- A robot tool changer locates its tool half on two pins 180 mm apart. One pin is already held in every direction. This part receives the other and must stop the tool from turning.
- Direction datum: the line through both pin centres. Hold the pin across this line, with at most 0.03 mm of play.
- Along the line, the pin spacing of the two halves may differ by 0.02 mm, and the pair must not bind.
- Pin: 14 mm diameter over its first 8 mm, tapering to a 7.5 mm end at 30 mm. The halves' faces stay 1 mm apart.
- Seat: 22 mm bore, 16 mm deep, in aluminium; clearance hole behind.
- Sideways load: 12.6 kN, across the line only.
- Yearly need: 500.

A plain round bore would hold the pin along the line too, and two such holes bind as soon as the spacings differ by more than the play. So I start with a 14.03 mm bore and grind it out on two opposite sides, with a 13.9 mm circle set 0.3 mm off centre each way.

This leaves two lands about 3.3 mm wide, facing across the line. The pin can then move along the line about four times as far as in a round bore: some 0.03 mm once pressing has closed the bore a little.

The price is contact area. Over the 6 mm where the pin's parallel part bears, 12.6 kN gives about 630 MPa, so the part is turned from 420 stainless, hardened and ground. The outside is 22.06 mm for a press fit. It must be pressed in with its reliefs on the line of centres.

CAD program (CadQuery, mm):

```python
"""Relieved bushing."""

import cadquery as cq

LEAD_IN = 0.5
PRESS = 0.06
PIN_D = 14
BUSH_D = 22
BUSH_LENGTH = 16
BUSH_PLAY = 0.03
BUSH_RELIEF_D, BUSH_RELIEF_OFFSET = 13.9, 0.3  # the second bushing only holds its pin across the line of centres

BUSH_R, BUSH_BORE_R = (BUSH_D + PRESS) / 2, (PIN_D + BUSH_PLAY) / 2
BUSH_SECTION = [(BUSH_BORE_R + 2 * LEAD_IN, 0), (BUSH_R, 0), (BUSH_R, 2 * LEAD_IN - BUSH_LENGTH), (BUSH_R - LEAD_IN, -BUSH_LENGTH),
                (BUSH_BORE_R, -BUSH_LENGTH), (BUSH_BORE_R, -2 * LEAD_IN)]
BUSH_RELIEFS = [(BUSH_RELIEF_OFFSET, 0), (-BUSH_RELIEF_OFFSET, 0)]

bushing = cq.Workplane("XZ").polyline(BUSH_SECTION).close().revolve(360, (0, 0, 0), (0, 1, 0))
for x, y in BUSH_RELIEFS:
    bushing = bushing.cut(cq.Workplane("XY").moveTo(x, y).circle(BUSH_RELIEF_D / 2).extrude(-BUSH_LENGTH))

result = bushing
```
